Behind a rectangular opening, 447.6 x 393.6 mm, in the 1.2 mm stainless side wall of an incubator chamber, a housing is wanted in which a fan draws chamber air over a heater. From the opening's lower rear corner and the wall's outer face, the U-shaped heater (350 mm long, fins 24 mm across) enters from the rear end through two M14 glands 36.8 mm out, at heights of 128.8 and 168.8 mm; the fan (bore 115.6 mm) is centred at (303.8, 323.8) and reaches 36.8 mm out. Two snap-disc thermostats on 24 mm screw pitches sit on the far face at (63.8, 268.8) and (133.8, 268.8), and a cable leaves through a 12 mm grommet at (408.8, 308.8). A perforated baffle on the wall's inner face covers the opening and carries the fan; two 4.5 mm drain holes in it are centred 1.8 mm above the opening's lower edge. Electrics leave 90 mm of depth, and condensate or splashes must not escape; plan for 400 a year.

This is a shallow tray, open toward the chamber, in 1.2 mm 304 stainless to match the wall it is welded to. It is laser-cut and bent, and its four corners are closed and welded tight. Its rim is welded tight to the wall all round, so liquid on its floor drains back to the chamber through the baffle's drain holes.

The outside is 450 x 396 mm, which covers the opening's edge all round. Depth follows from the fan. At 72.8 mm there are 34.8 mm between the fan's rear and the far face. Air then enters through a ring of π x 115.6 x 34.8 = 12,600 mm², more than the bore's 10,500 mm², so the box doesn't throttle the fan.

The same depth leaves about 23 mm between the heater's fins and the far face. The glands get 14.5 mm holes in the rear end. The thermostats are screwed directly to the steel through 2.2 mm pilot holes, so they feel the box's own temperature. It is powder-coated after welding.

The model, in CadQuery:

```python
"""Heater box, in the cabinet's coordinates: x runs forward, y out from the chamber wall, z up.

The opening's lower rear corner, on the wall's outer face, is at (-533.8, 933.2, 251.2).
"""

import cadquery as cq

SIDES = (-1, 1)
PILOT = {2.9: 2.2, 3.5: 2.7, 4.2: 3.3, 4.8: 3.8}  # core hole for each tapping screw
THIN_T = 1.2
SEAM = 0.2
MID = 500
CHAMBER_W = 864
WALL_R = MID + CHAMBER_W / 2
BOX_X, BOX_Y, BOX_Z = (-535, -85), 1006, (250, 646)  # heater box
HEATER = (BOX_X[0] + THIN_T, 970, 400)
HEATER_LEGS = 40
GLANDS = [(HEATER[1], HEATER[2] + s * HEATER_LEGS / 2) for s in SIDES]
CUT_OUTS, CUT_OUT_PITCH = [(x, 520) for x in (-470, -400)], 24
CUT_OUT_SCREWS = [(x, z + s * CUT_OUT_PITCH / 2) for x, z in CUT_OUTS for s in SIDES]
BOX_GROMMET = (-125, 560)


def slab(x, y, z):
    """A box between two values on each axis."""
    spans = (x, y, z)
    return (
        cq.Workplane("XY")
        .box(*(abs(b - a) for a, b in spans))
        .translate(tuple(sum(span) / 2 for span in spans))
    )


def holes(plane, origin, points, d, reach=8):
    return (
        cq.Workplane(plane, origin=origin)
        .pushPoints(points)
        .circle(d / 2)
        .extrude(reach, both=True)
    )


(x0, x1), (z0, z1), rim, corner = BOX_X, BOX_Z, WALL_R + THIN_T, 2 * THIN_T
depth, inner_depth = (rim, BOX_Y), (rim, BOX_Y - THIN_T)

# back and sides, bent from one sheet
span = (z0 + corner, z1 - corner)
inside = slab((x0 + THIN_T, x1 - THIN_T), inner_depth, span).edges("|Z and >Y").fillet(THIN_T)
sides = slab(BOX_X, depth, span).edges("|Z and >Y").fillet(corner).cut(inside)

# back, bottom and top
span = (x0 + corner, x1 - corner)
inside = slab(span, inner_depth, (z0 + THIN_T, z1 - THIN_T)).edges("|X and >Y").fillet(THIN_T)
ends = slab(span, depth, BOX_Z).edges("|X and >Y").fillet(corner).cut(inside)

box = sides.union(ends)
for x, z, s in zip(BOX_X, BOX_Z, SIDES):  # the corners close, and are welded tight
    box = box.union(slab((x, x - s * THIN_T), (rim, BOX_Y - corner), BOX_Z))
    box = box.union(
        slab(
            (x0 + THIN_T + SEAM / 2, x1 - THIN_T - SEAM / 2),
            (rim, BOX_Y - corner),
            (z, z - s * THIN_T),
        )
    )

box = (
    box.cut(holes("YZ", (x0, 0, 0), GLANDS, 14.5))
    .cut(holes("XZ", (0, BOX_Y, 0), CUT_OUT_SCREWS, PILOT[2.9]))
    .cut(holes("XZ", (0, BOX_Y, 0), [BOX_GROMMET], 12))
)

result = box
```
